Under a drone, a gripper's flat frame is carried by the two landing legs, and this piece joins one leg to the frame. The origin is at the frame's centre, in its underside. The frame's arm ends at y = 86 and has two M3 threads at x = ±4.5, y = 80. The leg is a 16 mm carbon tube that passes (0, 107.5, -9.9), splayed outward by 18.5 degrees on its way down, with a 3.1 mm cross hole along x at that point. The gripper must come off for repair, while the joint on the leg may be permanent. Each joint lifts about 13 N in a hard climb, and when a leg is pushed outward in landing it may pull sideways with some 130 N. Eight a year.

The leg joint may be permanent, so it is a plain ring, bonded with epoxy and secured by a 3 mm cross pin. The bore is 16.2 mm, which leaves 0.1 mm all round for the adhesive. The pin sets height and direction while it cures.

The ring is 20 mm outside and 19 mm long. With 130 N on its two sides, each 1.9 mm thick and 15.9 mm long beside the pin hole, the stress is about 2 MPa.

From the ring an 18 mm wide lug runs inward under the frame's arm. It is 11 mm thick, and deeper toward the ring, where the lifted weight bends it most. Two screws go up through it into the frame's threads, so the gripper is unscrewed from below and slid out rearward, and the ring stays on the leg.

The slanted ring and flat lug are printed as one piece in PA12 powder, lying flat.

The part in OpenSCAD (millimetres):

```openscad
// Gripper stay. A sleeve that is pinned and bonded on the leg at +y, with a lug for the frame's cross arm. Origin as the frame's.

$fn = 96;
eps = 0.01;

M3_CLEAR = 3.4;
LEAD_IN = 0.4;
BOND = 0.2;  // play in a printed socket that is bonded
M3_FITTED = 3.1;  // a cross hole that clocks its tube
ARM_Z = 324;
PLATE_GAP = 31;
FRAME_T = 2;
LOWER_Z = ARM_Z - PLATE_GAP / 2 - FRAME_T;  // underside of the lower plate
LEG_D = 16;
LEG_SPLAY = 18.5;
LEG_Y = 64;  // where the leg's axis leaves the lower plate
BAR_Z = 186.5;
CROSS_END = 86;
STAY_T = 11;
STAY_W = 18;
STAY_FROM = 73;
STAY_BOLT = [4.5, 80];
STAY_RING_D = 20;
STAY_RING_AT = 127.5;
STAY_RING_L = 19;
STAY_PIN_AT = STAY_RING_AT + STAY_RING_L / 2;
ALONG_X = [0, 90, 0];

// the middle of the ring, down the splayed leg
ring_y = LEG_Y + STAY_PIN_AT * sin(LEG_SPLAY);
ring_z = LOWER_Z - BAR_Z - STAY_PIN_AT * cos(LEG_SPLAY);

// What is cut away for a hole along z, about the origin, with a lead-in at both mouths.
// The plain bore runs on to reach, either way.
module chamfered_way(d, length, reach) {
    r = d / 2;
    end = length / 2;
    rotate_extrude()
        polygon([
            [0, -reach], [r, -reach],
            [r, -end - eps], [r + LEAD_IN, -end - eps], [r + LEAD_IN, -end], [r, LEAD_IN - end],
            [r, end - LEAD_IN], [r + LEAD_IN, end], [r + LEAD_IN, end + eps], [r, end + eps],
            [r, reach], [0, reach]
        ]);
}

module at_ring() {
    translate([0, ring_y, ring_z])
        rotate([LEG_SPLAY, 0, 0])
            children();
}

module lug() {
    rotate([90, 0, 90])
        linear_extrude(STAY_W, center = true)
            polygon([
                [STAY_FROM, 0], [STAY_FROM, -STAY_T], [CROSS_END, -STAY_T],
                [ring_y, -STAY_T - 5], [ring_y - 6, 0]
            ]);
}

module stay() {
    difference() {
        union() {
            lug();
            at_ring() cylinder(d = STAY_RING_D, h = STAY_RING_L, center = true);
        }
        at_ring() {
            chamfered_way(LEG_D + BOND, STAY_RING_L, 1.5 * STAY_RING_L);
            rotate(ALONG_X) cylinder(d = M3_FITTED, h = 2 * STAY_RING_D, center = true);
        }
        for (side = [-1, 1])
            translate([side * STAY_BOLT[0], STAY_BOLT[1], -STAY_T - eps])
                cylinder(d = M3_CLEAR, h = STAY_T + 2 * eps);
    }
}

stay();
```
